Design the hollow pivot on which the turret of a ball launcher turns. Balls of up to 40.6 mm rise through it.

Heights are from the top of the turret plate.
- Plate hub: plastic, bore 50.04 mm at -18, widening evenly to 50.42 mm at 0. The pivot must stay fixed in it.
- Ball bearing: bore 50 mm, from -25 to -18. The turret is lifted in and out by hand.
- A fixed 3.8 mm dog point at -30, its tip 23.8 mm from the axis, must keep the turret from lifting.
- A wire coil, 47.2 mm outside, wire 2.2 mm, pitch 2.9 mm, stands on the pivot at +4. Two M3 cone-point screws hold it.
- Room: nothing below -35.5; radius 31.4 mm above the plate.
- Load: 50 N downward and a 6.5 N m tilting moment.
- 3,000 a year, indoors.

One piece has to fit a bearing, grip a plastic hub and hold threads, all round a ball passage. I turn it from 6061-T6 tube, which wastes less than bar, and anodise it black.

The bore is 43 mm, 2.4 mm over the largest ball. The journal is 49.98 mm, so it slides into the bearing by hand. Above it a knurled taper follows the hub's bore with about 0.07 mm of interference and is pressed in from above until the 62 mm flange meets the plate.

A groove 4.6 mm wide and 47 mm across takes the dog point with 0.4 mm free above and below. It leaves a 2 mm wall. Even if the full 6.5 N m acted there, the stress would be 6,500 / 3,050 = 2.1 MPa.

The flange rises 12 mm. Its 47.6 mm counterbore seats the coil at +4, and 7.2 mm of wall gives the two M3 screws their thread. They sit at 7.0 and 8.4 mm, in the valley between the coil's first turns.

CAD program (CadQuery, mm):

```python
"""Spindle."""

import math
import cadquery as cq

DRAFT = 0.6  # degrees a side by which the plate hub's bore widens; the knurled taper follows it
LEAN = math.tan(math.radians(DRAFT))
PLATE_Z = 960
BEARING = (50, 65, 7)
BEARING_TOP = 942
PLUG_Z = 930
SPINDLE_D, SPINDLE_H, SPINDLE_BORE, SPINDLE_FOOT = 62, 12, 43, 926
COIL_D = 45
COIL_WIRE = 2.2
COIL_SEAT = 4
COIL_PITCH = 2.9
SPINDLE_GRIPS = (55, 235)


def polar(r, angle, x=0, y=0):
    return x + r * math.cos(math.radians(angle)), y + r * math.sin(math.radians(angle))


def cross_hole(d, start, way, depth):
    plane = cq.Plane(origin=start, xDir=(0, 0, 1), normal=way)
    return cq.Workplane(plane).circle(d / 2).extrude(depth)


def spindle_profile():
    foot, groove, hub = SPINDLE_FOOT - PLATE_Z, PLUG_Z - PLATE_Z, BEARING_TOP - PLATE_Z
    r, inner = BEARING[0] / 2 - 0.01, SPINDLE_BORE / 2  # a g6 seat for the 61810 bearing: the head's load turns with this ring, and the turret goes in and out by hand
    outside = [(r - 0.5, foot), (r, foot + 0.5), (r, groove - 2.3), (23.5, groove - 2.3), (23.5, groove + 2.3), (r, groove + 2.3), (r, hub), (r + 0.065, hub + 0.3), (r + 0.065 - hub * LEAN, 0), (SPINDLE_D / 2, 0), (SPINDLE_D / 2, SPINDLE_H - 1), (SPINDLE_D / 2 - 1, SPINDLE_H)]
    inside = [(24.3, SPINDLE_H), (23.8, SPINDLE_H - 0.5), (23.8, COIL_SEAT), (inner, COIL_SEAT), (inner, foot + 1), (inner + 1, foot)]
    return outside, inside


def coil_grips(angles, end):
    """(angle, z) of the valley between the coil's first two turns, when its end lies at z = end."""
    return [(angle, end + COIL_WIRE / 2 + COIL_PITCH * (angle / 360 + 0.5)) for angle in angles]


outside, inside = spindle_profile()
# its knurled taper is pressed into the plate's hub
spindle = cq.Workplane("XZ").polyline(outside + inside).close().revolve(360, (0, 0, 0), (0, 1, 0))
for angle, z in coil_grips(SPINDLE_GRIPS, COIL_SEAT):
    spindle = spindle.cut(cross_hole(3, (*polar(COIL_D / 2, angle), z), (*polar(1, angle), 0), 10))

result = spindle
```
